Under a small walking toy we need a frame that carries both rear legs and the tail. Datum: the rear legs' pivot axis in the middle plane; x tailward along the belly, y across, z toward the body, in mm.

- Body: the belly is at z 11.6. Two hexagon plugs point down from it at x -7 and x -16.5, from z 10.6 to 7.0, corners across the body.
- Legs: a pin on each side, on the y axis. Its hexagon enters to 3.6 from a collar at y ±14.85, one corner along x. The legs swing outside y ±16.
- Tail: 10 wide. It sits at z 0.4 with a hexagon pointing down at the origin, one corner along x, comes in from above, and leaves to the rear. Its foot begins at x -3, and from x 4 on it hangs down behind the frame.

All hexagons are 4.4 across flats and 3.6 long. Each is pushed home by hand with up to 35 N; the toy's weight, 0.5 N, is small beside that. The toy is a kit with other builds, so hands must also part each joint again, with 15 to 35 N. Quantity: 100,000 a year.

The pushes of assembly decide this piece, not the weight it carries. I make it an ABS tray with 1.3 mm walls, 23 long and 22 wide, open at the top and at the rear so that the tail can drop in and pass out.

A tube of 3.7 mm radius stands out from each side wall to the pin's collar. Its socket is blind and 3.9 deep, so it ends just inside the wall's outer face. The wall stays whole behind it and takes the push. These sockets face sideways, and each costs a slide in the mould.

Two posts rise from the floor to the plugs, up to z 10.6. They are cored from below to avoid thick plastic, and a web ties the front one to the end wall. The tail's socket hangs under the floor. All sockets grip on three ribs, 0.03 tight. Moulding alone doesn't hold so fine a fit, so the ribs are tried in, in the mould, until each joint goes on and comes off with 15 to 35 N. Two short skids stand under the side walls.

CAD program (CadQuery, mm):

```python
"""Belly frame."""

import math
import cadquery as cq

DRAFT, RIB_DRAFT = 1.0, 0.6
WALL = 1.3
GRIP = 0.03  # the kit's push fits are so much tight: 15 to 35 N on or off, so that hands part them for its other builds
RIB, RIB_HEIGHT, SOCKET_CORNER = 1.6, 0.06, 0.4  # a socket grips on ribs only, and its round corners stay clear
PLAY = 0.15  # endwise, at each face of a pivot
LEAD = 0.3  # lead-in chamfers
HEX, HEX_LENGTH = 4.4, 3.6  # the kit's hexagon plug, across flats, and its length
BOSS_R = 3.7
COLLAR = 1.0
FLANK = 14.4  # the body's middle plane to its flank
RUMP = (31.2, -15.0)  # rear end of the belly; this and PIVOT are in the body's own axes, and only give the belly's height over the pivot
BELLY_ANGLE = 25
RELIEF = 0.3  # height of the flanks' ornament
PIVOT = (30.3, -28.2)
REAR_GAP = 1.3  # rear leg to the ornament on the body's flank; the leg's top can lean in by 1.0 on its pin
FRAME_X, FRAME_HALF, FRAME_Z = (-22.0, 1.0), 11.0, (-1.0, 8.0)
FRAME_STUDS = (-7.0, -16.5)
SKID = [(-20.0, -11.2, FRAME_Z[0]), (-18.0, -12.6, -4.0)]  # front, rear and level of its root and of its sole
TAIL_SEAT = 0.4


def bearing(a, b):
    return math.degrees(math.atan2(b[1] - a[1], b[0] - a[0]))


REAR_Z = FLANK + RELIEF + REAR_GAP
TUBE_END = REAR_Z - PLAY - COLLAR
BELLY_GAP = math.dist(PIVOT, RUMP) * math.sin(math.radians(bearing(PIVOT, RUMP) - BELLY_ANGLE))


def hexagon(across_flats):
    """A hexagon with corners on X."""
    return cq.Workplane("XY").polygon(6, across_flats / math.cos(math.radians(30)))


def hex_socket(depth=HEX_LENGTH + 0.3):
    """The room of the kit's hexagon socket, from its mouth at z = 0 along -Z, corners on X; every other flat has a rib."""
    room = (
        hexagon(HEX + 2 * (RIB_HEIGHT - SOCKET_CORNER))
        .offset2D(SOCKET_CORNER)
        .extrude(-depth, taper=RIB_DRAFT)
    )
    ribs = cq.Workplane("XY").polarArray(HEX / 2, 30, 360, 3).rect(1, RIB).extrude(-depth)
    grip = hexagon(HEX - GRIP).extrude(-depth, taper=RIB_DRAFT)
    lead = hexagon(HEX + 2 * LEAD).extrude(-2 * LEAD, taper=45)
    return room.cut(ribs).union(grip).union(lead)


def post(at, radius, root_z, tip_z, draft=RIB_DRAFT):
    """A drafted round post with that radius at its tip."""
    height = abs(tip_z - root_z)
    root_radius = radius + height * math.tan(math.radians(draft))
    return cq.Workplane(
        obj=cq.Solid.makeCone(
            root_radius, radius, height, cq.Vector(*at, root_z), cq.Vector(0, 0, tip_z - root_z)
        )
    )


x0, x1 = FRAME_X
top = BELLY_GAP - COLLAR
plan = cq.Sketch().rect(x1 - x0, 2 * FRAME_HALF).vertices().fillet(1.0)
middle = ((x0 + x1) / 2, 0, 0)
frame = cq.Workplane("XY", origin=middle).placeSketch(plan).extrude(FRAME_Z[1], taper=DRAFT)
frame = frame.union(
    cq.Workplane("XY", origin=middle).placeSketch(plan).extrude(FRAME_Z[0], taper=DRAFT)
)
frame = frame.cut(  # open at the top and toward the tail
    cq.Workplane("XY", origin=(x0 + WALL, 0, FRAME_Z[1]))
    .rect(x1 - x0 + 2, 2 * (FRAME_HALF - WALL), centered=(False, True))
    .extrude(TAIL_SEAT - FRAME_Z[1], taper=DRAFT)
)
for side in (1, -1):
    frame = frame.union(
        cq.Workplane("XZ")
        .workplane(offset=side * (FRAME_HALF - WALL))
        .circle(BOSS_R)
        .extrude(side * (TUBE_END - FRAME_HALF + WALL))
    )
    outlines = [
        cq.Workplane("XY", origin=((front + rear) / 2, side * (FRAME_HALF - WALL / 2 - 0.1), z))
        .rect(rear - front, thickness)
        .val()
        for (front, rear, z), thickness in zip(SKID, (WALL, WALL - 0.1))
    ]
    frame = frame.union(cq.Workplane(obj=cq.Solid.makeLoft(outlines, True)))
frame = frame.union(  # a web joins the front post to the wall
    cq.Workplane("XY", origin=(x0 + WALL / 2, 0, 0))
    .rect(FRAME_STUDS[1] - x0, HEX + WALL, centered=(False, True))
    .extrude(FRAME_Z[1] - 0.4, taper=DRAFT)
)
for side in (1, -1):  # blind sockets: wall and floor stay whole behind the tubes
    frame = frame.cut(
        hex_socket().rotate((0, 0, 0), (1, 0, 0), -90 * side).translate((0, side * TUBE_END, 0))
    )
for x in FRAME_STUDS:  # posts up to the body's studs
    frame = (
        frame.union(post((x, 0), BOSS_R + 0.1, 0, top))
        .cut(hex_socket().rotate((0, 0, 0), (0, 0, 1), 90).translate((x, 0, top)))
        .cut(post((x, 0), 2.6, FRAME_Z[0], top - HEX_LENGTH - 0.3))
    )
frame = frame.union(post((0, 0), BOSS_R, TAIL_SEAT, TAIL_SEAT - HEX_LENGTH))
frame = frame.cut(hex_socket().translate((0, 0, TAIL_SEAT)))

result = frame
```
